We need 40,000 of these a year, two for each cabinet heater. They lie on both faces of a flat 230 V heating element, and part it from the earthed aluminium walls that take up its heat.

Widths count from the element's centre line, heights from the heat sink's foot.

- Slot in the aluminium: 56.4 mm wide, 160 mm high. Its walls press on the element with 480 N.
- Live wire and strips in the slot: up to 23.5 mm to each side and 155.25 mm high. The strips run in from below.
- Two 2.5 mm rivets, at ±18.5 and −8 mm, clamp the element under 6 mm washers. Live pads lie round them, 14.5 to 23.5 mm out.
- Leads are welded on at ±9.5 and −8 mm, after the covers' place is fixed.
- A frame's arm passes under the middle, at −4.5 mm.

The element gives off 387 W from a winding 39 mm wide and 138 mm high, with its wire at 330 °C. Creepage to earth must be 4 mm, and the test voltage is 1,500 V.

This sheet must stop voltage and pass heat, at a wire temperature of 330 °C that rules out plastic film. Mica does both, and a steel-rule die cuts it flat.

- **Thickness, 0.5 mm:** over the winding, each face passes 387 W / (2 × 39 × 138 mm²) = 3.6 W/cm². At about 0.3 W/mK, the sheet costs some 60 K, and a thicker one costs more in proportion. The test puts 1,500 V / 0.5 mm = 3 kV/mm across it, which mica stands easily.
- **Outline:** 56 mm wide and up to 160 mm high, it reaches 4.5 mm past the live parts at the sides and 4.75 mm at the top. Below, it hangs 4.5 mm out of the slot, down to the frame's arm.
- **Two legs:** they run on to −12.5 mm and carry the rivets outside the slot. The 27 mm between them leaves the weld tails open.
- **Holes, 3.1 mm:** they clear the shank by 0.3 mm all round, so a rivet that swells doesn't split the mica.

The outline is symmetrical, so one die serves both faces.

The part in OpenSCAD (millimetres):

```openscad
// Mica cover.

$fn = 96;

SINK_H = 160;
MICA_W = 56;
COVER_T = 0.5;
LEG = 12.5;
LEG_Y = 13.5;
SKIRT = 4.5;
RIVET_AT = [18.5, -8];
RIVET_HOLE = 3.1;
CORNER_R = 1;
eps = 0.01;

// A rectangle from u0 to u1 and v0 to v1.
module span(u0, u1, v0, v1) {
    translate([min(u0, u1), min(v0, v1)])
        square([abs(u1 - u0), abs(v1 - v0)]);
}

// The cover's outline, on two legs for the rivets.
module mica_blank() {
    difference() {
        // Round the outer and inner corners alike.
        offset(r = CORNER_R)
            offset(r = -2 * CORNER_R)
                offset(delta = CORNER_R)
                    difference() {
                        span(-MICA_W / 2, MICA_W / 2, -LEG, SINK_H);
                        span(-LEG_Y, LEG_Y, -LEG - eps, -SKIRT);
                    }
        for (side = [-1, 1])
            translate([side * RIVET_AT[0], RIVET_AT[1]])
                circle(d = RIVET_HOLE);
    }
}

linear_extrude(height = COVER_T)
    mica_blank();
```
